- Closes the opening in a robot's turret where two lines leave for the arm, and holds their glands.
- Datum: the centre of the welding lead's gland, x forward, y up.
- Welding lead: M25 gland, 10 mm of thread, with a lock nut behind.
- Harness: flanged gland at (41, 0), with a 24.6 mm spigot and six M3 screws on a 37 mm circle.
- The opening behind is a slot of 20 to 21 mm radius round the two centres.
- Milled pad round it: x from −25 to 80 at its foot but only to 59 at its top, y from −33 to 34.
- The lines tug at it whenever the arm swings. Splash and dust, IP54.
- 400 a year.

A separate plate lets both glands be fitted on the bench, and leaves an opening in the casting that is wide enough to draw the leads through. It is flat, so it is laser cut from S235, tapped and painted.

The thickness is 3 mm: the M3 screws of the flanged gland thread straight into the plate and get six turns, and the M25 gland's 10 mm thread still leaves 7 mm for its nut. The holes are 25.5 mm for the M25 thread and 25 mm for the spigot.

The outline follows the pad and stays 1 mm inside its edge, with the upper front corner cut back as the pad is. That makes it 103 × 65 mm. Four M4 screws stand near the corners, outside the slot, where the pad has metal for their threads. The plate is set on liquid gasket.

The part in FreeCAD (millimetres):

```python
"""Gland plate. x and y count from the turret's axis and the floor, so the welding lead's gland, the brief's datum, is at (-84, 204); the back is z = 0, and z points out of the turret."""

import math
import FreeCAD as App
import Part
from FreeCAD import Vector

CLEARANCE = {3: 3.4, 4: 4.5, 5: 5.5, 6: 6.6, 8: 9, 10: 11, 12: 13.5}


def polar(r, angle):
    return r * math.cos(math.radians(angle)), r * math.sin(math.radians(angle))


def circle_of(pcd, count, start=0):
    return [polar(pcd / 2, start + 360 * k / count) for k in range(count)]


GLAND_PLATE_T = 3
GLAND_PLATE = [(-102, 178), (-12, 178), (-11, 186), (-32, 231), (-102, 231)]
GLAND_PLATE_R = 6
GLAND_SPOTS, THIN_GLAND, THICK_GLAND = [(-102, 178), (-12, 181), (-32, 231), (-102, 231)], (-84, 204), (-43, 204)
THICK_LINE = 19
GLAND_PLATE_SCREW_D = 4
THICK_GLAND_SCREW_D = 3
THICK_GLAND_SPOTS = [(THICK_GLAND[0] + x, THICK_GLAND[1] + y) for x, y in circle_of(37, 6, 30)]


def outline(points, r):
    """The face inside arcs and their tangents."""
    corners = [Vector(x, y, 0) for x, y in points]
    return Part.Face(Part.makePolygon(corners + corners[:1])).makeOffset2D(r)


def rod(d, x, y):
    """A round cutter through the plate."""
    return Part.makeCylinder(d / 2, GLAND_PLATE_T + 1, Vector(x, y, -0.5))


THIN_GLAND_D = 25

plate = outline(GLAND_PLATE, GLAND_PLATE_R).extrude(Vector(0, 0, GLAND_PLATE_T))
holes = [rod(THIN_GLAND_D + 0.5, *THIN_GLAND), rod(THICK_LINE + 6, *THICK_GLAND)]
holes += [rod(CLEARANCE[GLAND_PLATE_SCREW_D], x, y) for x, y in GLAND_SPOTS]
# Tapped holes, at the thread's major diameter
holes += [rod(THICK_GLAND_SCREW_D, x, y) for x, y in THICK_GLAND_SPOTS]

result = plate.cut(holes)
Part.show(result)
```
